- Stands between a wheelchair's plywood backrest board and the thin plastic shell behind it, at one of four fixing points.
- From the board's rear face, the shell's inner face is at 42.9 mm and its outer face at 45.5 mm.
- The shell has a 9.5 mm hole here. An M6 screw with a 12 mm washer passes through from outside into a nut in the board.
- The shell must not be crushed when the screw is tightened, and has to stay put when someone pushes on it with 200 N.
- Outdoor use.
- 40 a year.

If the screw squeezed the plastic, the shell would creep and the screw would work loose. So metal has to run from the board right through the wall to the washer.

I turn a stepped sleeve from 6061 bar. The body is 18 mm across and 42.9 mm long, and its shoulder supports the shell from inside. A 9 mm spigot, 2.8 mm long, passes through the 2.6 mm wall. The washer lands on the spigot's end, and its 12 mm rim overlaps the 9.5 mm hole to keep the shell on. A 2.6 mm spigot would have no length to spare: a formed wall can easily come out 0.1 mm too thick, and the washer would then squeeze the plastic before it met metal. At 2.8 mm the spigot still stands 0.1 mm proud of such a wall. A wall of just 2.6 mm has 0.2 mm of play under the washer, which does no harm.

The spigot has 0.25 mm of play all round, which absorbs small errors between four formed and drilled holes. The bore is 6.6 mm for the M6 screw.

The 18 mm foot spreads the clamping force on the board. A 200 N push on the 197 mm² between its chamfers is about 1 MPa, but the screw can do far worse: at the 9 N m usual for M6 it pulls with about 7500 N, or 38 MPa, which crushes plywood. So it is tightened to only 1 N m, with thread lock. That gives about 830 N, and with the push about 5.2 MPa, which good plywood bears.

The part in CadQuery (millimetres):

```python
"""Back shell spacer."""

import cadquery as cq

CLEAR = {3: 3.4, 4: 4.5, 5: 5.5, 6: 6.6, 8: 9, 10: 11}  # clearance holes, ISO 273
SHELL_T = 2.6
BACK_SHELL_GAP = 3.5
BACK_SHELL_DEPTH = 42
SPIGOT_PROUD = 0.2  # beyond the nominal wall, so that the washer meets metal even if the wall is thick
SHELL_SPACER = [(18, 0, BACK_SHELL_GAP + BACK_SHELL_DEPTH - SHELL_T), (9, BACK_SHELL_GAP + BACK_SHELL_DEPTH - SHELL_T, BACK_SHELL_GAP + BACK_SHELL_DEPTH + SPIGOT_PROUD)]


def shouldered(steps, screw, edge=0.3):
    """A spacer whose spigot passes a plastic wall, so that the screw bears on metal."""
    (body_d, bottom, shoulder), (spigot_d, _, top) = steps
    return (
        cq.Workplane("XY", origin=(0, 0, bottom))
        .circle(body_d / 2)
        .extrude(shoulder - bottom)
        .faces(">Z")
        .edges()
        .chamfer(edge)
        .faces(">Z")
        .workplane()
        .circle(spigot_d / 2)
        .extrude(top - shoulder)
        .faces(">Z")
        .workplane()
        .hole(CLEAR[screw])
        .faces("<Z or >Z")
        .edges()
        .chamfer(edge)
    )


result = shouldered(SHELL_SPACER, 6)
```
